A livestock scale has two weighing levers, each built on a steel tube across the frame. This part closes the tube's rear end and holds two knives there. Quantity: 300 a year.

From the fulcrum edge: the fulcrum knife is 12 mm square with its edge down; the load knife, also 12 mm square, has its edge up, 65 mm away on the same level line. Both knives are ground 0.04 mm over 12 mm and pressed into 12 mm seats. The tube is 38 mm outside and 30 mm inside, centred on that line midway between the edges, and welded on all round. Its other end is closed too.

A stirrup hangs on each knife, 16 mm outside this part's middle plane, and pulls with up to 3,000 N; allow 1.5 times. The two pulls are opposite, and the part turns them into torque in the tube. Knife edges must stay parallel to those at the tube's front end. The lever is painted and works outdoors, above the animals.

The cheek must grip two overhung knives and pass 3,000 × 65 = 195 N·m into the tube. Bending in the plate is slight; the seats decide its thickness. With the pull 16 mm off the middle, a 12 mm plate sees a peak of about 130 MPa in the seat, and 200 at 1.5 times the load. An 8 mm plate would pass the yield of S355 there.

It is a plain rectangle, 125 × 54 mm, laser-cut from 12 mm S355. The height leaves 12 mm of metal beyond the seats' corners. Each seat is a square on its corner, set 6.4 mm above or below the line so that both edges lie on it. About 6 mm remains between seat and tube for the weld.

The seats are broached after welding, in one jig with the front end's. A 12 mm hole in the middle vents the tube, which would otherwise be sealed while it is welded.

The model, in OpenSCAD:

```openscad
// Lever cheek.

$fn = 96;

LOAD_ARM = 65;
LEVER_T = 12;
HUB_H = 54;
HUB_END = 30;
BIG_KNIFE = 12;
FLANK = 3 / 8;  // each flank of a blade lies this share of the size from the knife's axis
BIG_EDGE = BIG_KNIFE * FLANK * sqrt(2);
HUB_SEATS = [[0, BIG_EDGE], [-LOAD_ARM, -BIG_EDGE]];

linear_extrude(height = LEVER_T, center = true)
    difference() {
        translate([-LOAD_ARM / 2, 0])
            offset(r = 4)
                offset(delta = -4)
                    square([LOAD_ARM + 2 * HUB_END, HUB_H], center = true);

        translate([-LOAD_ARM / 2, 0])
            circle(r = LEVER_T / 2);

        for (seat = HUB_SEATS)
            translate(seat)
                circle(d = BIG_KNIFE * sqrt(2), $fn = 4);
    }
```
